- Carry a small servo's motor, position sensor and gear pins. 100,000 a year.
- Datum: case centre at the lower seam; x towards the lead. Upper seam at 16.0.
- Motor: 12 mm can, 10 mm across flats, 12 long, x = −4.155, front face at 12.0, 4.0 mm bush. Its 2.36 mm pinion reaches 14.1.
- Sensor: 9 mm across, 4.5 deep, x = 8.25, same face height and bush; screw at (3.3, −3.6).
- Pins: 1.2 mm at x = 1.725, 20 N; 1.0 mm at x = −4.5, 6 N. Their lowest gears rest at 14.35 and 16.0, on the floors of recesses 3.0 and 2.6 mm across.
- Wheels on the 1.2 mm pin: 10.18 mm across from 13.05; 10.08 mm from 17.0 to 19.2. Wheel on the 1.0 mm pin: 10.25 mm from 15.4 to 16.7.
- Output hub: 3.6 mm, x = 8.25, from 19.5 to 21.7, 54 N radial. It stands in a recess of its gear, 5.7 mm across.
- Four 1.4 mm screws at (±12.65, ±4.7).
- Soft lead sleeve, neck 4.9 mm wide, through the +x wall, centred at 1.4.
- Chassis opening 29.2 x 13.4 mm. Humidity varies; gear centres must not.

Every gear centre depends on this piece, so it is moulded in PBT-GF30, which is stiff and takes up little moisture.

A 0.8 mm deck separates motor and gears. Holes in it centre both bushes with 0.03 mm of play. Ribs on the motor's flats take its torque, and a saddle holds motor and sensor apart.

The 1.0 mm pin stands almost over the motor's pinion, so a 0.8 mm hood bridges the pinion and carries a boss. The pins are pressed 1.6 and 1.2 mm deep, 0.01 mm tight.

The output hub runs in a 5.5 mm cradle that wraps 255°. The gap lets both wheels on the 1.2 mm pin pass, and the wrap still holds the hub against side load. Three gussets tie the tall cradle to the side and end walls.

Walls are 1.2 mm below the deck and 1.0 mm above, with 0.5° draft. The screw ways are cored from both ends, which keeps the long core pins short.

CAD program (CadQuery, mm):

```python
"""Middle case. The lower seam lies at z = 2.9 here, so heights are 2.9 more than in the brief."""

import math
import cadquery as cq

case_l, case_w, corner_r = 28.5, 12.6, 0.8  # at the upper seam
wall, low_wall, inner_r, draft = 1.0, 1.2, 0.3, 0.5  # walls above and below the gear deck
low_seam_z = 2.9
seam_z = 18.9
lip_w, lip_h, lip_play, lip_short = 0.45, 0.5, 0.05, 2.7  # stepped lips in both seams, ending short of the screws
lead_in = 0.15
rib_t = 0.8
screw_x = 12.65
screw_y = 4.7
clear_d, pilot_d, post_r = 1.55, 1.1, 1.65
screw_places = [(i * screw_x, j * screw_y) for i in (-1, 1) for j in (-1, 1)]
stages = [(0.2, 9, 50, 0.45, -0.55, 20), (0.25, 10, 39, 0.4, 0, 20), (0.3, 9, 32, 0.45, -0.2, 20), (0.45, 8, 21, 0.3, -0.3, 25)]
centres = [m * ((pinion + wheel) / 2 + pinion_shift + wheel_shift) for m, pinion, wheel, pinion_shift, wheel_shift, _ in stages]
output_x = case_l / 2 - 6.0
middle_x = output_x - centres[3]
end_x = middle_x - centres[2]
motor_x = middle_x - centres[0]
wheel_z = [15.95, 18.3, 19.9, 22.4]  # underside of each wheel
end_play = 0.05
tip_room = 0.15
middle_pin_d = 1.2
middle_pin_z = 15.6
end_pin_d = 1.0
end_pin_z = 17.65
socket_mouth = 0.1
pin_press = 0.01
second_recess = 0.6
journal_play = 0.06
output_recess = (3.6, 5.7, 2.2)  # takes the cradle: inner and outer diameter, depth
board_z = 2.1
board_t = 0.8
board_top_z = board_z + board_t
motor_d = 12.0
motor_flats = 10.0
motor_l = 12.0
bush_d = 4.0
pot_d = 9.0
pot_h = 4.5
pot_tab_t = 0.8
pot_screw = (3.3, -3.6)
seat_play = 0.04
bush_play = 0.03
deck_z = board_top_z + motor_l
deck_top_z = deck_z + 0.8
deck_boss_d, deck_boss_z = 2.7, 17.2
hood_d, hood_under_z, hood_z, hood_boss_d = 5.7, 17.2, 18.0, 2.3
cradle_d, cradle_wrap, gusset_z = 5.5, 255, 22.0
saddle_depth, divider_x = pot_h - pot_tab_t, (0.8, 4.9)
flat_rib_pitch, flat_rib_depth = 4.4, 6.0
lead_z = 4.3
notch_w, notch_h = 4.9, 2 * (lead_z - low_seam_z)  # in the end wall


def level(z, x=0.0):
    return cq.Workplane("XY", origin=(x, 0, z))


def spread(z):
    """How far the drafted walls stand out at height z, against the upper seam."""
    return (seam_z - z) * math.tan(math.radians(draft))


def room(z, depth, thick=wall):
    """The inside of the case between its corner posts, so deep from its open face at height z."""
    grow = spread(z) - thick
    x, y = case_l / 2 + grow, case_w / 2 + grow
    post_x, post_y = screw_x - post_r, screw_y - post_r
    mid_x, mid_y = screw_x - post_r * math.sqrt(0.5), screw_y - post_r * math.sqrt(0.5)
    return (
        level(z)
        .moveTo(x, -post_y)
        .lineTo(x, post_y)
        .lineTo(screw_x, post_y)
        .threePointArc((mid_x, mid_y), (post_x, screw_y))
        .lineTo(post_x, y)
        .lineTo(-post_x, y)
        .lineTo(-post_x, screw_y)
        .threePointArc((-mid_x, mid_y), (-screw_x, post_y))
        .lineTo(-x, post_y)
        .lineTo(-x, -post_y)
        .lineTo(-screw_x, -post_y)
        .threePointArc((-mid_x, -mid_y), (-post_x, -screw_y))
        .lineTo(-post_x, -y)
        .lineTo(post_x, -y)
        .lineTo(post_x, -screw_y)
        .threePointArc((mid_x, -mid_y), (screw_x, -post_y))
        .close()
        .extrude(depth, taper=draft)
        .edges()
        .filter(lambda e: e.BoundingBox().zlen > abs(depth) / 2)
        .filter(lambda e: abs(e.Center().x) > screw_x + inner_r or abs(e.Center().y) > screw_y + inner_r)
        .fillet(inner_r)
    )


def lips(z, thick, height, play=0.0):
    """The lips of a seam, on the inner half of each wall but the one at the lead's end; with play, the rebates that take them."""
    x, y = case_l / 2 + spread(z) - thick, case_w / 2 + spread(z) - thick
    inward = 2 * play
    width, middle = lip_w + play + inward, (lip_w + play - inward) / 2
    return (
        level(z)
        .pushPoints([(0, j * (y + middle)) for j in (-1, 1)])
        .rect(2 * (screw_x - lip_short + play), width)
        .pushPoints([(-x - middle, 0)])
        .rect(width, 2 * (screw_y - lip_short + play))
        .extrude(height)
    )


def pocket(x, d):
    floor = level(deck_z - saddle_depth, x)
    mouth = floor.circle(d / 2 + 2 * lead_in).extrude(2 * lead_in, taper=45)
    return floor.circle(d / 2 + 2 * seat_play).extrude(saddle_depth, taper=draft).union(mouth)


def tip_radius(stage):
    m, _, z_wheel, _, wheel_shift, _ = stages[stage]
    return m * (z_wheel / 2 + 1 + wheel_shift)


def rim(diameter, z):
    """Picks the round edges of that diameter at that height."""
    return lambda e: e.geomType() == "CIRCLE" and abs(2 * e.radius() - diameter) < 0.012 and abs(e.Center().z - z) < 1e-3


# A saddle between motor and potentiometer, a rib behind the motor, and ribs on its flats
divider_w, divider_mid = divider_x[1] - divider_x[0], sum(divider_x) / 2
saddle = (
    level(deck_z)
    .pushPoints([(divider_mid, 0)])
    .rect(divider_w, case_w)
    .pushPoints([(motor_x - motor_d / 2 - seat_play - motor_d / 4, 0)])
    .rect(motor_d / 2, rib_t + 0.1)
    .extrude(-saddle_depth, taper=draft)
)
flat_ribs = (
    level(deck_z, motor_x)
    .rarray(flat_rib_pitch, motor_flats + seat_play + wall, 2, 2)
    .rect(rib_t + 0.1, wall)
    .extrude(-flat_rib_depth, taper=draft)
)
motor_room = room(low_seam_z, deck_z - low_seam_z, low_wall).cut(saddle).cut(flat_ribs)
pockets = (
    pocket(motor_x, motor_d)
    .union(pocket(output_x, pot_d))
    .intersect(level(deck_z - saddle_depth, divider_mid).box(divider_w, case_w, saddle_depth, centered=(True, True, False)))
)

# the output gear's lower bearing, open where the wheels on the middle pin pass
top = wheel_z[3] + output_recess[2] - end_play
lean, bore_r = spread(deck_top_z) - spread(top), (output_recess[0] + journal_play) / 2
wrap_x = cradle_d * math.cos(math.radians(cradle_wrap / 2))
wrap_y = cradle_d * math.sin(math.radians(cradle_wrap / 2))
sector = (
    level(deck_top_z, output_x)
    .moveTo(0, 0)
    .lineTo(wrap_x, -wrap_y)
    .threePointArc((cradle_d, 0), (wrap_x, wrap_y))
    .close()
    .extrude(top - deck_top_z, taper=draft)
)
cradle = (
    cq.Workplane("XZ", origin=(output_x, 0, 0))
    .polyline([(bore_r - lean, deck_top_z), (cradle_d / 2, deck_top_z), (cradle_d / 2 - lean, top), (bore_r, top)])
    .close()
    .revolve(360, (0, 0), (0, 1))
    .faces(">Z")
    .edges()
    .chamfer(lead_in)
    .intersect(sector)
)

# they tie the cradle to both side walls and the end wall
reach = case_w / 2 - wall / 2
foot_r, head_r = case_l / 2 - wall - output_x - tip_room, cradle_d / 2 - 0.4
gusset_shape = (
    cq.Workplane("XZ", origin=(output_x, 0, 0))
    .polyline([(0, deck_top_z), (reach, deck_top_z), (reach, seam_z - tip_room), (foot_r, seam_z - tip_room), (head_r, gusset_z), (0, gusset_z)])
    .close()
    .revolve(360, (0, 0), (0, 1))
)
gussets = (
    level(deck_top_z, output_x)
    .polarArray(cradle_d / 2 - 0.3 + reach / 2, -90, 180, 3)
    .rect(reach, wall)
    .extrude(gusset_z - deck_top_z, taper=draft)
    .intersect(gusset_shape)
)

grow = spread(low_seam_z)
outline = cq.Sketch().rect(case_l + 2 * grow, case_w + 2 * grow).vertices().fillet(corner_r + grow)
case = level(low_seam_z).placeSketch(outline).extrude(seam_z - low_seam_z, taper=draft)
case = case.cut(motor_room).cut(pockets)

# Gear deck, with the hood that carries the end pin over the pinion
case = case.cut(room(seam_z, deck_top_z - seam_z))
hood_boss_z = wheel_z[1] + second_recess - end_play
hood = (
    level(deck_top_z, motor_x)
    .circle(hood_d / 2)
    .extrude(hood_z - deck_top_z)
    .union(level(hood_z, end_x).circle(hood_boss_d / 2).extrude(hood_boss_z - hood_z))
    .cut(level(deck_top_z, middle_x).circle(tip_radius(0) + tip_room).extrude(hood_boss_z - deck_top_z))
)
deck_boss = level(deck_top_z, middle_x).circle(deck_boss_d / 2).extrude(deck_boss_z - deck_top_z)
bush_holes = (
    level(deck_z)
    .pushPoints([(motor_x, 0), (output_x, 0)])
    .circle((bush_d + bush_play) / 2)
    .extrude(hood_under_z - deck_z)
)
case = case.union(hood).union(deck_boss).cut(bush_holes).union(cradle).union(gussets)

# Both pins are pressed down to the floors of their sockets
for x, d, floor_z, mouth_z in ((middle_x, middle_pin_d, middle_pin_z, deck_boss_z), (end_x, end_pin_d, end_pin_z, hood_boss_z)):
    case = case.cut(level(floor_z, x).circle((d - pin_press) / 2).extrude(mouth_z - floor_z))
    case = case.edges().filter(rim(d - pin_press, mouth_z)).chamfer(socket_mouth)

# The potentiometer's pilot hole; its twin cores out the other side
case = case.cut(
    level(deck_z)
    .pushPoints([(pot_screw[0], pot_screw[1]), (pot_screw[0], -pot_screw[1])])
    .circle(pilot_d / 2)
    .extrude(-saddle_depth)
)

# Screw ways, cored from both ends
waist_z = (low_seam_z + seam_z) / 2
for z in (low_seam_z, seam_z):
    case = case.cut(
        level(z)
        .pushPoints(screw_places)
        .circle(clear_d / 2 + spread(waist_z))
        .extrude(waist_z - z, taper=draft)
    )
case = case.edges().filter(rim(bush_d + bush_play, deck_z)).chamfer(lead_in)

case = case.union(lips(seam_z, wall, lip_h).faces(">Z").edges().chamfer(lead_in / 2))
case = case.cut(lips(low_seam_z, low_wall, lip_h + lip_play, lip_play))
case = case.cut(level(lead_z, case_l / 2).box(3 * low_wall, notch_w, notch_h))

result = case
```
